The defibrillator on our crash cart sits on a tray that swings toward the bed. I'd like you to design that tray. The monitor is 330 x 280 mm, 220 tall and 8 kg, and two straps of 32 mm webbing must hold it down.

The tray sits on a steel post 32 mm across; the post's top is the datum, z up. An M5 thread goes into the post from the rear, 42 mm down. A clamp knob, 39 mm across, sticks out of the post with its centre 77 mm down and has to stay free. The rim of the cart's worktop is 162 mm below the datum, and the tray swings over it. Somebody may press the full 80 N on the far edge. It is wiped daily. 3,000 a year.

I mould the tray in ABS as one piece with its socket. The floor is 380 x 320 mm and 4 mm thick, which leaves 376 x 312 mm between the upturned edges for the monitor. It is set 54 mm off the post, so the floor's far edge is 244 mm out.

The side edge flares out to 260 mm, and pressing 80 N there gives 20.8 N m. The monitor's 8 kg, centred 54 mm out, adds 4.2 N m, which makes 25 N m. The socket is 54 mm deep, so the post pushes back with about 460 N at each end of it. It ends above the knob, whose rim starts 57.5 mm down. Ribs run out from the socket under the floor, up to 28 mm deep at the post and running out toward the edges. One M5 screw from the rear keeps the tray from turning or lifting.

The front and rear lips, 27 mm high, have three slots each, 35 x 7 mm, so the straps can be placed to suit the monitor. The flared side edges have three more each. A side core forms each row.

CAD program (CadQuery, mm):

```python
"""Tray."""

import cadquery as cq

SIDES = (-1, 1)
POST_D = 32
POST_FIX = 42
TRAY_OFF, TRAY_X, TRAY_Y, TRAY_T, TRAY_LIP, LIP_L, WING_OUT = 54, 190, 160, 4, 27, 324, 16
STRAP_X = 104
STRAP_W = 32
SLOT_Z = 14.5
WING_HOLES = (-95, 0, 95)


def pad(z, x, y, r, at=(0, 0)):
    """A rounded rectangle of half sizes x and y at height z."""
    return cq.Sketch().rect(2 * x, 2 * y).vertices().fillet(r).moved(cq.Location((at[0], at[1], z)))


def bore(at, along, d, depth):
    """The room of a round hole, to be subtracted."""
    return cq.Workplane(cq.Plane(at, normal=along)).circle(d / 2).extrude(depth)


def tray_slots(s):
    """Strap slots through the front or rear lip."""
    slots = cq.Sketch().rarray(STRAP_X, 1, 3, 1).rect(STRAP_W + 3, 7).reset().vertices().fillet(1)
    plane = cq.Plane((TRAY_OFF, s * (TRAY_Y - 6), SLOT_Z), (1, 0, 0), (0, s, 0))
    return cq.Workplane(plane).placeSketch(slots).extrude(60, taper=-0.6)


def wing_holes(s):
    holes = cq.Sketch().push([(y, 0) for y in WING_HOLES]).rect(34, 7).reset().vertices().fillet(1)
    plane = cq.Plane((TRAY_OFF + s * (TRAY_X - 4), 0, 16), (0, 1, 0), (s, 0, 0))
    return cq.Workplane(plane).placeSketch(holes).extrude(70, taper=-0.6)


TRAY_UNDER = [(TRAY_OFF + s * (TRAY_X + WING_OUT * k), (TRAY_LIP - 2) * k) for s, k in ((-1, 1), (-1, 0), (1, 0), (1, 1))]
TRAY_HOLE = ((0, 19.2, -POST_FIX), (0, -1, 0), 5.5)
drilled = True

lip = (
    cq.Workplane("XY", origin=(TRAY_OFF, TRAY_Y - 2, 1))
    .rect(LIP_L, 3.6)
    .extrude(TRAY_LIP - 1, taper=1)
    .faces(">Z")
    .edges("|Y")
    .fillet(7)
)

(x0, _), (x1, z1) = TRAY_UNDER[2:]
wing_outline = cq.Sketch().trapezoid(2 * TRAY_Y - 44, TRAY_LIP + 1, 80).vertices(">Y").fillet(14)
wing = (
    cq.Workplane("XZ")
    .polyline([(x0, 0), (x1, z1), (x1 - 3, z1 + 2), (x0 - 4.3, 0)])
    .close()
    .extrude(TRAY_Y, both=True)
    .intersect(
        cq.Workplane("YZ", origin=(0, 0, (TRAY_LIP + 1) / 2))
        .placeSketch(wing_outline)
        .extrude(x1 + 1)
    )
)

# "YX" looks down, so the ribs narrow towards their lower edge
rib = cq.Workplane("YX").rect(3, 560).extrude(30, taper=0.6)
ribs = rib
for angle in (42, 90, 138):
    ribs = ribs.union(rib.rotate((0, 0, 0), (0, 0, 1), angle))
ribs = ribs.intersect(
    cq.Workplane("XY")
    .placeSketch(
        pad(-28, 14, 14, 5),
        pad(0, TRAY_X - 30, TRAY_Y - 15, 5, (TRAY_OFF - 5, 0)),
    )
    .loft()
)

p = (
    cq.Workplane("XY")
    .placeSketch(pad(0, TRAY_X, TRAY_Y, 20, (TRAY_OFF, 0)))
    .extrude(TRAY_T, taper=2)
    .union(lip)
    .union(lip.mirror("XZ"))
    .union(wing)
    .union(wing.mirror("YZ", (TRAY_OFF, 0, 0)))
    .union(ribs)
    .union(cq.Workplane(obj=cq.Solid.makeCone(19.2, 19.8, 54, cq.Vector(0, 0, -54))))
    .cut(cq.Workplane(obj=cq.Solid.makeCone(POST_D / 2 + 0.65, POST_D / 2 + 0.15, 54, cq.Vector(0, 0, -54))))
)
for cutter in (tray_slots, wing_holes):
    for s in SIDES:
        p = p.cut(cutter(s))
if drilled:
    p = p.cut(bore((0, 21, -POST_FIX), TRAY_HOLE[1], TRAY_HOLE[2], 8))

result = p
```
